- Closes the rear of a fan-cooled motor, holds the rear bearing and carries the fan cover.
- Datum: joint face with the frame; sizes count rearward, along z. x points to an M5 screw.
- Frame: 90 mm bore, four M5 threads 11 mm deep on a 54 mm radius; M5 x 16 screws, 1.2 mm lock washers.
- Bearing: 35 mm outside, from 3.5 to 14.5 mm, free to slide. Behind it come a spring washer, 1.7 mm high as fitted, and a 0.5 mm shim. 106 N across, 60 N along.
- Shaft: 14.8 mm where it passes out. A 100 mm fan turns from 22 mm on.
- Cover: starts at 3 mm, 59 mm inside radius, 1° draft. Four radial M4 screws at 8 mm, turned 9.5° from the M5s. Air must flow forward inside it.
- Cable in the joint face, parallel to y at x = 23 mm, leaving towards +y; squeeze its 9.6 mm sleeve to 9 mm.
- Inside: an M4 earth screw.
- Lint, splashes; 5,000 a year.

Die-cast A380 suits the mix of pocket, ears and bosses. Pocket and register are turned in one chucking so that they share an axis. The pocket is 35.01 mm, loose enough for the ring to slide, and its floor lies at 16.7 mm: 14.5 plus washer and shim.

The body behind the joint is 102 mm across at most, which leaves an 8 mm ring for air inside the cover. Only four ears cross that ring. Each carries an M5 hole and a cover boss. The bosses fit the cover with 0.05 mm to spare, and 3 mm ramps behind them centre it as it slides on. Their M4 holes are blind and end outside the cup wall, so they open no path for lint.

A half-round seat in the joint face clamps the cable sleeve. The earth post stands inside, tapped 7 mm deep. The casting is painted black, with fits, joint face and earth post masked to keep size and contact: the frame gets its earth through the joint.

The model, in CadQuery:

```python
"""Rear shield."""

import math
import cadquery as cq

SHIELD_L = 28
HUB_WALL = 4
RIB_T = 2.6
REGISTER_L, REGISTER_WALL, REGISTER_PLAY = 4, 1.75, 0.02  # the register enters the frame's bore
FRAME_L = 103
FRAME_BORE = 90
FIN_PITCH = 11.5
SCREW_R, SCREWS = 54, 4
M5_CLEAR = 5.5
M4 = 4
M4_CORE = 3.3
DRAFT = 2
REAR_BAND_D, REAR_BAND_L = 102, 6
REAR_CUP_D, REAR_L, REAR_WALL = 92.5, 20, 3.3
COVER_SCREW_ANGLE, COVER_SCREW_AT = 9.5, 8
COVER_BOSS_W, COVER_TAP, COVER_DRILL = 8.5, 8.5, 10.5
COVER_LEAD_IN, COVER_LEAD_L = 1.5, 3  # ramps on the bosses centre the cover
EARTH_R, EARTH_ANGLE, EARTH_AT, POST_TAP, POST_DRILL = 32, 225, 8.5, 7, 9
LEAD_X = 2 * FIN_PITCH
GROMMET_SEAT_D = 9
GROMMET_FROM = 32.5
COVER_D = 122
COVER_WALL = 2
COVER_DRAFT = 1
COVER_GAP = 3
REAR_BEARING = (15, 35, 11, 21.4)  # 6202
SHIM = (35, 25, 0.5)  # DIN 988, keeps the wave washer off the aluminium
WAVE_H = 1.7
POCKET_PLAY = 0.01
REAR_AT = SHIELD_L + FRAME_L
REAR_REGISTER_D, REAR_INSIDE = FRAME_BORE - REGISTER_PLAY, FRAME_BORE - 2 * REGISTER_WALL
REAR_FLOOR = REAR_L - REAR_WALL
SHIM_AT = REAR_AT + REAR_FLOOR - SHIM[2]
REAR_BEARING_AT = SHIM_AT - WAVE_H - REAR_BEARING[2]


def slope(degrees):
    return math.tan(math.radians(degrees))


def outline(corners):
    """A face from its corners, (x, y) or rounded (x, y, radius)."""
    points = [c[:2] for c in corners]
    face = cq.Sketch().polygon([*points, points[0]])
    for x, y, radius in (c for c in corners if len(c) == 3):
        face = face.reset().vertices(cq.NearestToPointSelector((x, y, 0))).fillet(radius)
    return face.reset()


def turned(corners):
    """A body of revolution about z from its (radius, z) corners."""
    return cq.Workplane("XZ").placeSketch(outline(corners)).revolve(360, (0, 0, 0), (0, 1, 0))


def drilled(d, depth, thread, tapped):
    """A blind hole along -z with its drill point, and its thread at the major diameter."""
    return turned([
        (0, 0), (thread / 2, 0), (thread / 2, -tapped), (d / 2, -tapped),
        (d / 2, -depth), (0, -depth - d / 2 * slope(31))])


def radial(r, angle, z):
    """A place on a circle about z whose own z points outward."""
    return (
        cq.Location((0, 0, 0), (0, 0, 1), angle)
        * cq.Location((r, 0, z))
        * cq.Location((0, 0, 0), (0, 1, 0), 90)
    )


def rib(inner, outer, root, top):
    """A drafted radial rib along x."""
    return (
        cq.Workplane("XY", origin=((inner + outer) / 2, 0, root))
        .rect(outer - inner, RIB_T + 0.6)
        .extrude(top - root, taper=DRAFT)
    )


def cover_r(z):
    """Outside radius of the cover, z behind the rear shield's joint face."""
    return COVER_D / 2 - (z - COVER_GAP) * slope(COVER_DRAFT)


COVER_ANGLES = [COVER_SCREW_ANGLE + 360 / SCREWS * i for i in range(SCREWS)]
COVER_SEAT_R = cover_r(COVER_SCREW_AT) - COVER_WALL
EARTH_PLACE = (
    cq.Location((0, 0, 0), (0, 0, 1), EARTH_ANGLE)
    * cq.Location((EARTH_R, 0, EARTH_AT))
    * cq.Location((0, 0, 0), (1, 0, 0), 180)
)


def shield_lead_seat():
    """A half round in the joint face, open through the register."""
    length = GROMMET_FROM - REAR_BAND_D / 2
    bottom, depth = GROMMET_SEAT_D / 2 + 0.3, REGISTER_L + 1
    top = bottom - depth * slope(2 * DRAFT)
    return (
        cq.Workplane("XZ", origin=(LEAD_X, GROMMET_FROM, 0))
        .circle(GROMMET_SEAT_D / 2)
        .extrude(length)
        .polyline([(-bottom, -depth), (bottom, -depth), (top, 0), (-top, 0)])
        .close()
        .extrude(length)
    )


def rear_shield_body():
    pocket, cup, inside = (REAR_BEARING[1] + POCKET_PLAY) / 2, REAR_CUP_D / 2, REAR_INSIDE / 2
    hub_end, hole = REAR_BEARING_AT - REAR_AT - 1, REAR_BEARING[0] / 2 + 0.4
    seat_end = COVER_SCREW_AT + COVER_BOSS_W / 2
    shield = turned([
        (hole, REAR_L), (cup - 0.5, REAR_L, 4), (cup, REAR_BAND_L, 1), (REAR_BAND_D / 2 - 0.3, REAR_BAND_L, 1), (REAR_BAND_D / 2, 0),
        (REAR_REGISTER_D / 2, 0), (REAR_REGISTER_D / 2, 0.5 - REGISTER_L), (REAR_REGISTER_D / 2 - 0.5, -REGISTER_L), (inside, -REGISTER_L),
        (inside - 0.8, REAR_FLOOR, 1), (pocket + HUB_WALL + 0.7, REAR_FLOOR, 1.5), (pocket + HUB_WALL, hub_end),
        (pocket + 0.5, hub_end), (pocket, hub_end + 0.5), (pocket, REAR_FLOOR), (hole, REAR_FLOOR)])

    boss = (  # boss for a cover screw
        cq.Workplane("XY")
        .moveTo(inside + 1, 0.4)
        .rect(COVER_D / 2 - inside - 2.5, COVER_BOSS_W, centered=(False, True))
        .extrude(seat_end + COVER_LEAD_L, taper=DRAFT / 2)
        .rotate((0, 0, 0), (0, 0, 1), COVER_SCREW_ANGLE)
    )
    seat = [(cover_r(z) - COVER_WALL - 0.05, z) for z in (COVER_GAP, seat_end)]  # the cover slides over this, up to a step
    ramp = (seat[1][0] - 2 * COVER_LEAD_IN, seat_end + 2 * COVER_LEAD_L)
    ear = (
        cq.Workplane("XY")
        .placeSketch(outline([(inside + 2, -8), (COVER_D / 2, -5, 2), (COVER_D / 2 - 1.3, 15, 2), (inside, 17)]))
        .extrude(REAR_BAND_L, taper=DRAFT)
        .union(boss)
        .cut(turned([*seat, ramp, (COVER_D, ramp[1]), (COVER_D, COVER_GAP)]))
        .union(rib(pocket + 2, inside + 1, REAR_FLOOR + 1, REAR_L / 2))
    )
    for i in range(SCREWS):
        shield = shield.union(ear.rotate((0, 0, 0), (0, 0, 1), 360 / SCREWS * i))

    # post for the earth screw
    post = turned([(0, 0), (M4 + 0.2, 0), (M4 + 0.8, EARTH_AT - REAR_FLOOR - 1), (0, EARTH_AT - REAR_FLOOR - 1)])
    return shield.union(post.val().moved(EARTH_PLACE))


shield = rear_shield_body().cut(
    cq.Workplane("XY").polarArray(SCREW_R, 0, 360, SCREWS).circle(M5_CLEAR / 2).extrude(REAR_BAND_L)
)
cover_hole = drilled(M4_CORE, COVER_DRILL, M4, COVER_TAP).val()
for a in COVER_ANGLES:
    shield = shield.cut(cover_hole.moved(radial(COVER_SEAT_R + 0.1, a, COVER_SCREW_AT)))
shield = shield.cut(drilled(M4_CORE, POST_DRILL, M4, POST_TAP).val().moved(EARTH_PLACE))
shield = shield.cut(shield_lead_seat())

result = shield
```
